The barrel of our air cylinder joins two heads that will never be taken apart. Put the datum at the front seam; the rear seam is at 57.15 mm, and the rear end mirrors the front.

Each head has a 19.07 mm spigot. In front it carries a groove whose wall slopes from 19.05 mm diameter at z = 0.8 to 17.4 mm at z = 0.3, at 60° to the axis. The groove's 17.4 mm floor runs on to z = -1.15. The joint has to seal there without a gasket. A ridge on the head is then folded over it.

A piston with nitrile cups runs 25.4 mm in a 19.05 mm bore, a million cycles between overhauls. Pressure reaches 17 bar, which pulls the heads apart with 485 N. A hard landing on the rear head is estimated at 5.4 kN. The pocket round it is 25.4 mm wide. Air may be damp. 1,000 a year.

Damp air and running seals call for a smooth bore that doesn't rust, and the joint needs a metal that can be rolled. Drawn 304 tube does both. It is cut, faced and honed.

The outside is 20.64 mm, a wall of 0.79 mm. At 17 bar the hoop stress is 1.7 x 19.05 / (2 x 0.79) = 20 MPa. The 485 N pull gives 485 / 49.5 = 10 MPa along the tube, and a hard landing 5,400 / 49.5 = 109 MPa. A wall thin enough to roll can still carry that.

Each end bends inward at 60° and lies on the groove's wall and floor with its full thickness, so metal seals on metal. The finished tube is 58.85 mm long and stops 0.3 mm short of the groove's end, because the edge draws back as it bends. The seam's strength and tightness remain to be tested.

The part in build123d (millimetres):

```python
"""Tube. Both ends as they are rolled into the heads, with an even wall; z = 0 is the lower seam."""

import math
from build123d import *

INCH = 25.4
BORE, TUBE_D, TUBE_SEEN = 0.75 * INCH, INCH * 13 / 16, 2.25 * INCH
TUBE_WALL = (TUBE_D - BORE) / 2
SEAM = 19.8  # where the tube comes into view; this and the groove's places count from the head's outer face
SEAM_START, SEAM_END, SEAM_ROOT, SEAM_SLOPE = 18.65, 20.6, 17.4, 60  # the groove; the straight tube butts on its start
SEAM_DRAW = 0.3  # so far the tube's end draws back as it is bent in
SEAM_FOOT = SEAM_END - (BORE - SEAM_ROOT) / 2 / math.tan(math.radians(SEAM_SLOPE))
SEAM_RING = SEAM_ROOT + 2 * TUBE_WALL


def half_section(points):
    """The half section of a turned piece from (diameter, z) corners."""
    with BuildSketch(Plane.XZ) as section:
        with BuildLine():
            Polyline([(d / 2, z) for d, z in points], close=True)
        make_face()
    return section.sketch


lag = TUBE_WALL * math.tan(math.radians(SEAM_SLOPE / 2))  # of the outer corners behind the inner ones
tip = SEAM_START + SEAM_DRAW
end = [(d, z - SEAM) for d, z in ((BORE, SEAM_END), (SEAM_ROOT, SEAM_FOOT), (SEAM_ROOT, tip), (SEAM_RING, tip), (SEAM_RING, SEAM_FOOT - lag), (TUBE_D, SEAM_END - lag))]
with BuildPart() as tube:
    revolve(half_section(end + [(d, TUBE_SEEN - z) for d, z in reversed(end)]), Axis.Z)
    fillet(tube.edges().filter_by(GeomType.CIRCLE).group_by(SortBy.RADIUS)[-1], TUBE_WALL)

result = tube.part
```
